Each motor of a four-rotor test craft hangs between two side pieces under a beam; design the left one, seen from outside the craft. Eight are needed a year.

Measure from the beam's outer bottom edge, at the motor's centreline. The beam's flat underside runs inboard from there, and a riveted shelf runs outward at the same level. The shelf has 3.3 mm holes 24 and 39 mm to the left, 16 mm out. The motor bracket lies flat against your left-hand side, 18 mm left of centre, and its top corner comes up to 3 mm below the datum. Two M5 bolts hold it: one 14.7 mm out and 12.2 mm down, the other 1.7 mm inboard and 19.8 mm down. That line sets the motor's 25 degree cant. Their nuts go on the other side.

Your share is 29 N of thrust, up along a line that crosses datum level 1 mm inboard of the edge, and 38 N fore and aft from motor torque.

I need a level face to rivet and an upright one to bolt, so this is 30 x 30 x 2 mm angle in 6063-T6, sawn to 50 mm. The forces are tens of newtons, and stock angle carries them easily.

The length matters more. The piece runs 30 mm outward under the shelf and 20 mm inward under the beam. The thrust line crosses between those ends, so thrust seats the level leg against beam and shelf, and the two rivets are left with the fore-and-aft force and with holding the motor up at rest.

The level leg points left, away from the motor's centre, which leaves the inner side clear for the nuts. Being 2 mm thick, it clears the bracket's top corner by about 1 mm. The two 5.5 mm bolt holes are 18 mm apart on the 25 degree line. A jig drills them, but they fix the cant only roughly. With 5.5 mm holes in the bracket too, each pair can shift 0.5 mm either way, and 2 x 0.5 mm over 18 mm lets the motor tilt about 3 degrees either way. So a 25 degree gauge sets the bracket against the beam's underside while the nuts are tightened, and nobody sets an angle by eye.

CAD program (build123d, mm):

```python
"""Left cheek."""

from build123d import *

CLEAR = {3: 3.4, 4: 4.5, 5: 5.5, 6: 6.6}  # ISO 273 medium clearance holes
RIVET_HOLE = 3.3
ANGLE, ANGLE_T = 30, 2
CHEEK_X, CHEEK_L = 16, 50
CHEEK_RIVETS_X, CHEEK_RIVET_Y = (24, 39), -16
CANT = 25
CANT_AT = (0, -6.5, -16)  # between the two bolts of a bracket
BRACKET_BOLT = 9
UP = (Align.CENTER, Align.CENTER, Align.MIN)
X, Y, Z = Vector(1, 0, 0), Vector(0, 1, 0), Vector(0, 0, 1)
SIDES = (-1, 1)


def frame(origin, z_dir=Z, x_dir=None):
    return Plane(origin=origin, x_dir=x_dir, z_dir=z_dir).location


def drill(holes):
    for point, way, d, depth in holes:
        with Locations(frame(point, way)):
            Cylinder(d / 2, depth, align=UP, mode=Mode.SUBTRACT)


CANTED = Pos(CANT_AT) * Rot(180 - CANT, 0, 0)  # z along the motor's shaft


def cheek_holes(side):
    return [*((Vector(side * x, CHEEK_RIVET_Y, 0), -Z, RIVET_HOLE, 2 * ANGLE_T) for x in CHEEK_RIVETS_X),
            *(((CANTED * Pos(side * CHEEK_X, s * BRACKET_BOLT, 0)).position, X * side, CLEAR[5], 2 * ANGLE_T) for s in SIDES)]


def angle_section(a, b):
    """Equal angle with its heel at the origin; a and b are the signs of its legs."""
    return [(a * x, b * y) for x, y in [(0, 0), (ANGLE, 0), (ANGLE, ANGLE_T), (ANGLE_T, ANGLE_T), (ANGLE_T, ANGLE), (0, ANGLE)]][::a * b]


def make_right_cheek():
    with BuildPart() as cheek:
        with BuildSketch(Plane.XZ.offset(ANGLE)):
            with Locations((CHEEK_X, 0)):
                Polygon(*angle_section(1, -1), align=None)
        extrude(amount=CHEEK_L, dir=Y)
        drill(cheek_holes(1))
    return cheek.part


with BuildPart() as cheek:
    add(mirror(make_right_cheek(), Plane.YZ, mode=Mode.PRIVATE))

result = cheek.part
```
